An energy chain feeds the vertical axis of a robot. Its fixed end needs a stand on the carriage.

- Base: a horizontal plate with two M5 threads 60 mm apart.
- The chain's end bracket is 86 mm wide and bolts to a vertical face that lies 26 mm behind the line of those threads. It has two M4 holes, 60 mm apart, 51 mm above the plate. Its flat foot covers heights 37 to 69.
- The bracket sits on the side away from the threads, with M4 nuts behind the face.
- Chain and leads weigh 0.8 kg, with their centre up to 250 mm above the plate. The carriage accelerates at 8 m/s² square to the face, and brakes at up to 15 m/s² in an emergency stop.
- Indoors, 300 a year.

Two faces at right angles with two holes each are a bent sheet, so this is 3 mm galvanised steel, laser-cut with one bend of 3 mm inner radius. It's 86 mm wide, as wide as the chain's bracket.

The upright leg is 69 mm high and ends level with the top of the bracket's foot, so it backs the whole foot and stays out of the chain's way. The foot is 40 mm long. Its screws, 26 mm from the face, stand well clear of the bend and of the nuts behind the upright.

In an emergency stop the chain pushes with 0.8 × 15 = 12 N, at most 3 N m at the bend. The sheet's section there is 86 × 3.04²/6 = 132 mm³, so the stress is about 23 MPa, and it needs no gusset. The holes are plain 5.5 and 4.5 mm clearance.

CAD program (CadQuery, mm):

```python
"""Z chain angle."""

import cadquery as cq

CLEARANCE = {3: 3.4, 4: 4.5, 5: 5.5, 6: 6.6, 8: 8.8}
SHEET, SHEET_R = 3.04, 3
BEAM_HEIGHT = 209
CARRIER_HEIGHT = 128
CHAIN_WIDTH = 86
CHAIN_END_START = 20
CHAIN_END_SCREWS = (38, 30)
Z_CHAIN_FIXED = 426
Z_ANGLE_FOOT, Z_ANGLE_SCREWS = 40, 26
CARRIER_TOP = BEAM_HEIGHT + CARRIER_HEIGHT
BOTH = (-1, 1)

Z_ANGLE_HEIGHT = Z_CHAIN_FIXED - CHAIN_END_START - CARRIER_TOP


def angle_section(plane, a, b):
    """Bent sheet with its outer corner on the origin, and legs that reach to a and b."""
    bend = SHEET_R + SHEET
    return (
        plane.moveTo(bend, 0)
        .lineTo(a, 0)
        .lineTo(a, SHEET)
        .lineTo(bend, SHEET)
        .tangentArcPoint((SHEET, bend), relative=False)
        .lineTo(SHEET, b)
        .lineTo(0, b)
        .lineTo(0, bend)
        .tangentArcPoint((bend, 0), relative=False)
        .close()
    )


angle = angle_section(
    cq.Workplane("XZ", origin=(0, CHAIN_WIDTH / 2, 0)), Z_ANGLE_FOOT, Z_ANGLE_HEIGHT
).extrude(CHAIN_WIDTH)

foot_holes = (
    cq.Workplane("XY")
    .pushPoints([(Z_ANGLE_SCREWS, s * CHAIN_END_SCREWS[1]) for s in BOTH])
    .circle(CLEARANCE[5] / 2)
    .extrude(SHEET)
)
chain_holes = (
    cq.Workplane("YZ")
    .pushPoints([(s * CHAIN_END_SCREWS[1], Z_CHAIN_FIXED - CHAIN_END_SCREWS[0] - CARRIER_TOP) for s in BOTH])
    .circle(CLEARANCE[4] / 2)
    .extrude(SHEET)
)

result = angle.cut(foot_holes).cut(chain_holes)
```
